Hoses rise through the middle of an indexing table, inside a fixed hub that also carries the sliding pinion. Heights count from the hub's seat in the housing, a recess 138 mm across and 7 deep that opens downwards to the machine bed. The pinion has a 75 mm bore, is 64.5 long, and stands with its lower end between 0.5 and 7.5; it runs on two split guide rings, 75 x 72 x 9.5. It pushes sideways with 1,670 N, and 4,300 N in a shock. A turning plate seals on the hub with a 75 x 2 O-ring between 74.2 and 76.8, in a groove 78.3 across. The customer's column sits on top at 78, with six M4 and two 5 mm pins on a 67 mm circle. On a 60.5 mm radius the housing has M6 threads at 60, 120, 240 and 300° and a 6 mm dowel at 90°. The passage needs 50 mm; 500 a year.

The hub is a turned tube with a foot, in C45 so that small threads in a thin rim hold, and nickel-plated against rust. The passage is 58.4 mm. That leaves an 8 mm wall, and the 5 mm pin holes still have about 1.5 mm of metal outside them.

The journal is 74.5 mm, so the pinion touches only its guide rings. Their grooves start 11 and 45 mm above the seat, and the pinion covers both at each end of its slide. Two rings share 1,670 N over 75 × 9.5 mm each, about 1.2 MPa.

At the top the diameter grows to 74.92 as a land for the O-ring, which squeezes it by about 15%. The foot is 6.5 thick in its 7 mm recess, so it never touches the bed. It centres on its rim, and four countersunk screws stay flush.

CAD program (build123d, mm):

```python
"""Flange. z is 0 at the machine bed, 7 below the seat in the housing."""

from math import cos, radians, sin
from build123d import *

def polar(r, *angles):
    return [(r * cos(radians(a)), r * sin(radians(a))) for a in angles]


M4 = (4, 0.7, 3.3)
CLEAR = {4: 4.5, 6: 6.6, 8: 9}  # ISO 273 clearance holes
SINK = {4: 9, 6: 13.5}  # countersinks for ISO 10642
LEAD = 0.5  # chamfer at fits
BAND_T = 1.5
BAND_GROOVE = 9.7
FLANGE_D, PASSAGE_D, FLANGE_TOP, RIM_R = 74.92, 58.4, 85, 33.5
RIM_TAPS, RIM_PINS, RIM_PIN, RIM_TAP_DEPTH = polar(RIM_R, *range(30, 360, 60)), polar(RIM_R, 0, 180), (5, 4), 8
FOOT_D, FOOT_Z, FOOT_T, FOOT_PLAY, FOOT_R = 138, 7, 6.5, 0.06, 60.5
JOURNAL_D, JOURNAL_TOP, JOURNAL_BANDS = 74.5, 80, (18, 52)  # the pinion runs on two guide rings
FOOT_PIN_HOLE = 6.1
FOOT_SCREWS, FOOT_DOWEL = polar(FOOT_R, 60, 120, 240, 300), polar(FOOT_R, 90)
PINION_BORE = 75
DOWN = (Align.CENTER, Align.CENTER, Align.MAX)
UNDER = Rot(180, 0, 0)


def on(places, z=0, plane=Plane.XY, under=False):
    """Frames for holes: each at a place of the plane, its z pointing out of the metal."""
    return [plane.location * Pos(*p, z) * (UNDER if under else Rot()) for p in places]


def drill(d, depth):
    Cylinder(d / 2, depth, align=DOWN, mode=Mode.SUBTRACT)


def core_depth(thread, depth):
    return depth + 2 * thread[1]


def tap(thread, depth):
    drill(thread[0], depth)
    drill(thread[2], core_depth(thread, depth))


def countersink(size, depth):
    drill(CLEAR[size], depth)
    Cone(CLEAR[size] / 2, SINK[size] / 2, (SINK[size] - CLEAR[size]) / 2, align=DOWN, mode=Mode.SUBTRACT)


def turned(*profile):
    """A body of revolution about z from (radius, z) corners."""
    with BuildPart() as body:
        with BuildSketch(Plane.XZ):
            Polygon(*profile, align=None)
        revolve(axis=Axis.Z)
    return body.part


def tube(inner, outer, z0, z1):
    return turned((inner / 2, z0), (outer / 2, z0), (outer / 2, z1), (inner / 2, z1))


def journal_profile():
    """From the top down: land for the centre O-ring, journal."""
    land, journal = FLANGE_D / 2, JOURNAL_D / 2
    return [(land - LEAD, FLANGE_TOP), (land, FLANGE_TOP - 1), (land, JOURNAL_TOP + 1), (journal, JOURNAL_TOP), (journal, FOOT_Z)]


bore, foot, low = PASSAGE_D / 2, (FOOT_D - FOOT_PLAY) / 2, FOOT_Z - FOOT_T
with BuildPart() as flange:
    add(turned((bore, low), (foot, low), (foot, FOOT_Z - LEAD), (foot - LEAD, FOOT_Z), *journal_profile()[::-1],
               (bore + LEAD, FLANGE_TOP), (bore, FLANGE_TOP - LEAD)))
    for z in JOURNAL_BANDS:
        add(tube(PINION_BORE - 2 * BAND_T, FLANGE_D, z, z + BAND_GROOVE), mode=Mode.SUBTRACT)
    with Locations(on(RIM_TAPS, FLANGE_TOP)):
        tap(M4, RIM_TAP_DEPTH)
    with Locations(on(RIM_PINS, FLANGE_TOP)):
        drill(*RIM_PIN)
    with Locations(on(FOOT_SCREWS, low, under=True)):
        countersink(6, FOOT_T)
    with Locations(on(FOOT_DOWEL, FOOT_Z)):
        drill(FOOT_PIN_HOLE, FOOT_T)

result = flange.part
```
